Between a drone motor and its propeller hub goes a part that widens the hub's seat. Measured from the shaft's axis on the motor's top face, that face is a boss only 38 mm across. The shaft's 19 mm head rises 6 mm from it and must still reach at least 2.5 mm into the hub to centre it. Four M4 screws pass through at x ±6, y ±12.5 mm. The hub's underside has open pockets, 15 x 8.2 mm, centred at x ±26, each holding an M5 nut 8 mm across flats that must not drop out. It passes on 105 N of lift and 4.3 N m at 3,300 rpm. We use 400 a year.

A flat disc does the job, so I cut it by laser from 6061 sheet and leave it bright.

Thickness is a compromise. The disc should be stiff where it overhangs the boss, but every millimetre shortens the shaft head's grip in the hub. At 3.04 mm, 2.96 mm of head remain.

The disc is 58 mm across. It reaches 29 mm from the axis, 3 mm past the nuts' centres. The part of each pocket left open is 4.5 mm long, too short for an 8 mm nut to fall through.

The bore is 19.2 mm, clear of the head, because the hub itself centres on the shaft. The four screw holes are 4.5 mm. Torque shares out as 4.3 / (4 x 0.0139) = 77 N a screw, which clamping friction holds easily.

CAD program (build123d, mm):

```python
"""Propeller adapter. A bright disc that carries the hub's seat out past the motor's boss and covers enough of the nut pockets to keep the nuts in."""

from build123d import *

THICK_SHEET = 3.04
CLEAR = {3: 3.4, 4: 4.5, 5: 5.5}
SHAFT_HEAD_D = 19
ADAPTER_D, ADAPTER_PLAY = 58, 0.2
HUB_HOLES = [(sx * 6, sy * 12.5) for sx in (-1, 1) for sy in (-1, 1)]

with BuildPart() as part:
    with BuildSketch():
        Circle(ADAPTER_D / 2)
        Circle((SHAFT_HEAD_D + ADAPTER_PLAY) / 2, mode=Mode.SUBTRACT)
        with Locations(*HUB_HOLES):
            Circle(CLEAR[4] / 2, mode=Mode.SUBTRACT)
    extrude(amount=THICK_SHEET)

result = part.part
```
